This cover closes the oil-filled gear case on a robot's base and holds a hypoid pinion shaft in two tapered roller bearings of 72 outside diameter, whose cups back onto planes 16.75 and 28.75 mm out from the joint face; a cap with four M5 screws on a 100 circle closes the shaft's end at 46. Seen from outside with the shaft as centre, the case's rim has a radius of 127 and a lobe of radius 49 round a point 53 right and 104 down, with M8 threads at radius 115, every 45° from −22.5° to 247.5°, one more 36 beyond the lobe's centre, and 5 mm dowel holes at radius 115 at 0 and 180°. A turret sweeps past 120 above the shaft, oil must be filled to 85 above it, the shaft thrusts either way with 25 kN at peak, and 1,000 are needed a year.

The thrust settles the middle. Between the cups I leave a 12 mm lip, which is sheared with 25,000 / (π × 72 × 12) = 9 MPa, low enough for cast A356. The seats have 1.5 mm corner radii, as the lip is also bent there. The hub round the inner cup is at least 8.5 mm thick.

Sand casting gives the lobed shape and the ring-shaped hollow round the hub, which widens toward the joint face so that it draws. Outside, the cover slopes inward from the rim to the cap face.

The eight screws share the thrust, on average 3.1 kN each. Their heads are sunk to 8 mm above the joint, and two dowels keep the shaft in line with the case.

The top is cut flat at about 114 mm, under the turret. The oil inlet sits 89 mm above the shaft, so the lower edge of its M8 thread is right at the 85 mm level. A second plug is at the lobe's centre.

The model, in CadQuery:

```python
"""J1 gear cover. The shaft's axis is z, which points outward; the joint face lies at z = 158."""

import math
import cadquery as cq

CENTRE = (0, 0)
STOCK = 3  # on cast faces that are machined
TAP_DRILL = {5: 4.2}
CLEARANCE = {8: 9}
COUNTERBORE = {8: 14.5}
DRILL_POINT = 140


def polar(radius, angle, about=CENTRE):
    return about[0] + radius * math.cos(math.radians(angle)), about[1] + radius * math.sin(math.radians(angle))


def bolt_circle(d, count, first=0, about=CENTRE):
    return [polar(d / 2, first + k * 360 / count, about) for k in range(count)]


def turned(profile):
    """Revolves the points (r, z) about the shaft's axis."""
    return cq.Workplane("XZ").polyline(profile).close().revolve(360, (0, 0), (0, 1))


def teardrop(z, radius, tip, tip_radius, about=CENTRE):
    """A circle with a lobe: two arcs and their tangents."""
    heading = math.degrees(math.atan2(tip[1] - about[1], tip[0] - about[0]))
    half = math.degrees(math.acos((radius - tip_radius) / math.dist(tip, about)))
    big = [polar(radius, heading + turn, about) for turn in (half, 180, -half)]
    small = [polar(tip_radius, heading + turn, tip) for turn in (-half, 0, half)]
    return (
        cq.Workplane("XY", origin=(0, 0, z))
        .moveTo(*big[0])
        .threePointArc(big[1], big[2])
        .lineTo(*small[0])
        .threePointArc(small[1], small[2])
        .close()
        .val()
    )


def drill_tip(d, angle=DRILL_POINT):
    return d / 2 / math.tan(math.radians(angle / 2))


BEARING_D = 72
LIP_CORNER = 1.5  # the radius under the large cups
J1_LOBE = -63
CASE_RIM = 158
COVER_TOP = 204
COVER_R = 127
COVER_FLAT = 114
LOBE = polar(117, J1_LOBE)
COVER_BOLTS = [polar(115, 22.5 + 45 * k) for k in range(-1, 6)] + [polar(36, J1_LOBE, LOBE)]
COVER_DOWELS = bolt_circle(230, 2)
J1_SPACER_Z, J1_OUTER_Z = 174.75, 186.75
CAP_BOLTS, FILLER = bolt_circle(100, 4, 0), (-17, 89)


def cast_j1_gear_cover():
    """Its levels count from the joint face."""
    top = COVER_TOP + STOCK - CASE_RIM
    steps = [(-STOCK, COVER_R, 49), (9, COVER_R - 0.5, 48.5), (26, 109, 33)]
    shell = cq.Solid.makeLoft([teardrop(z, r, LOBE, tip) for z, r, tip in steps], True)
    flat = (
        cq.Workplane("YZ")
        .polyline([(COVER_FLAT + 1, -10), (140, -10), (140, 30), (COVER_FLAT - 1, 30)])
        .close()
        .extrude(80, both=True)
    )
    hollow = cq.Solid.makeLoft(
        [teardrop(z, r, LOBE, tip) for z, r, tip in ((-4, 104.5, 26), (6, 104, 25.5))], True
    )
    cover = (
        cq.Workplane(obj=shell)
        .union(turned([(0, 26), (108, 26), (60, top), (0, top)]))
        .cut(flat)
        .cut(hollow)
        .cut(turned([(45, 5), (103, 5), (101, 19), (72, 30), (60, 30), (50, 30), (46.7608, 27.0096)]))
        .union(turned([(0, 1), (44.5, 1), (45, 7), (0, 7)]))
        .union(cq.Workplane(obj=cq.Solid.makeCone(8, 9, 10, cq.Vector(*FILLER, 19.5))))
        .cut(cq.Workplane(obj=cq.Solid.makeCone(12, 10, 8, cq.Vector(*LOBE, 4))))
    )
    return cover.translate((0, 0, CASE_RIM))


# joint face and cap face
machined = cq.Workplane("XY", origin=(0, 0, CASE_RIM)).rect(400, 400).extrude(COVER_TOP - CASE_RIM)
piece = cast_j1_gear_cover().intersect(machined)

# inner bearing seat, shaft hole and outer bearing seat
seat, shaft_hole = BEARING_D / 2, 61 / 2
bore = (
    cq.Workplane("XZ")
    .moveTo(0, CASE_RIM)
    .lineTo(seat, CASE_RIM)
    .lineTo(seat, J1_SPACER_Z - LIP_CORNER)
    .tangentArcPoint((seat - LIP_CORNER, J1_SPACER_Z), relative=False)
    .lineTo(shaft_hole, J1_SPACER_Z)
    .lineTo(shaft_hole, J1_OUTER_Z)
    .lineTo(seat - LIP_CORNER, J1_OUTER_Z)
    .tangentArcPoint((seat, J1_OUTER_Z + LIP_CORNER), relative=False)
    .lineTo(seat, COVER_TOP - 0.5)
    .lineTo(seat + 0.5, COVER_TOP)
    .lineTo(0, COVER_TOP)
    .close()
    .revolve(360, (0, 0), (0, 1))
)
piece = piece.cut(bore)

# dowels, cover screws and oil plug
rim = cq.Workplane("XY", origin=(0, 0, CASE_RIM + 28))
piece = piece.copyWorkplane(rim).pushPoints(COVER_DOWELS).hole(5)
piece = piece.copyWorkplane(rim).pushPoints(COVER_BOLTS).cboreHole(CLEARANCE[8], COUNTERBORE[8], 20)
piece = piece.copyWorkplane(rim).pushPoints([LOBE]).cboreHole(8, COUNTERBORE[8], 4)

# oil inlet
inlet = cq.Workplane("XY", origin=(0, 0, CASE_RIM + 39))
piece = piece.copyWorkplane(inlet).pushPoints([FILLER]).cboreHole(8, COUNTERBORE[8], 8.5)

# cap screws
core = TAP_DRILL[5] / 2
tap = turned([(0, -12 - drill_tip(2 * core)), (core, -12), (core, -10), (2.5, -10), (2.5, 0.5), (0, 0.5)])
for x, y in CAP_BOLTS:
    piece = piece.cut(tap.translate((x, y, COVER_TOP)))

result = piece
```
